Design the insulating cover for the lid of a battery cell. It goes on last, hides the filling port and holds down the edge of the cell's film wrap.

Origin at the lid's centre, x along it:
- Cell over its wrap: 174.1 x 71.7 mm, corner radius 3.1 mm. The wrap turns in 2.5 mm over the lid and is 0.1 mm thick.
- Terminal insulators: 24.5 mm across at x ±61.5. The one at -61.5 has a lug, 4 mm wide, that reaches 15 mm from its axis at 135° to x.
- Vent: a raised oval rim, 19.6 mm along x and 43.6 mm along y, at the centre. The cover must leave it free.
- Filling cap: flush, 11 mm across, at x 24.
- Code on the lid: 6 mm square at x -24, to be read by camera.

The cover may add 0.4 mm of height. Hot gas may pass it in a fault, so it must not feed a flame. We use 1,000,000 a year.

The cover is flat with several openings, so it is die-cut from self-adhesive sheet, windows and outline in one stroke. Flame-rated polycarbonate goes out by itself once the flame is gone, and at 0.3 mm it is stiff enough to be placed by machine.

The outline is 0.3 mm inside the cell's all round, so a slightly misplaced cover does not stick out between clamped cells. It still laps the wrap's turned-in edge and holds it down.

The terminal windows leave 0.4 mm round each insulator, and one has a slot for the lug, so the cover fits only one way round. The vent window is an oval of 20 x 44 mm, 0.2 mm clear of the rim on each side. It is the tightest fit and sets how exactly the cover must be placed. A 7 mm window shows the code. The filling cap gets no window and is covered.

CAD program (build123d, mm):

```python
"""Top patch."""

from build123d import *

WIDTH = 174.1
THICK = 71.7
TERMINAL_PITCH = 123
COLLAR_D = 24.5
LUG_REACH, LUG_W, LUG_ANGLE = 15, 4, 135  # marks the positive pole
VENT_L, VENT_W = 44, 20
CODE_X, CODE_SIZE = -24, 7
CORNER_R = 3
PATCH_T, PATCH_INSET, PATCH_PLAY = 0.3, 0.3, 0.4
RULE_R = 0.5
POLES = (-TERMINAL_PITCH / 2, TERMINAL_PITCH / 2)

with BuildPart() as patch:
    with BuildSketch():
        RectangleRounded(WIDTH - 2 * PATCH_INSET, THICK - 2 * PATCH_INSET, CORNER_R - PATCH_INSET)
        with GridLocations(TERMINAL_PITCH, 0, 2, 1):
            Circle(COLLAR_D / 2 + PATCH_PLAY, mode=Mode.SUBTRACT)
        with Locations((POLES[0], 0)), PolarLocations(LUG_REACH / 2, 1, LUG_ANGLE):
            RectangleRounded(LUG_REACH + 2 * PATCH_PLAY, LUG_W + 2 * PATCH_PLAY, LUG_W / 4, mode=Mode.SUBTRACT)
        SlotOverall(VENT_L, VENT_W, rotation=90, mode=Mode.SUBTRACT)
        with Locations((CODE_X, 0)):
            RectangleRounded(CODE_SIZE, CODE_SIZE, RULE_R, mode=Mode.SUBTRACT)
    extrude(amount=PATCH_T)

result = patch.part
```
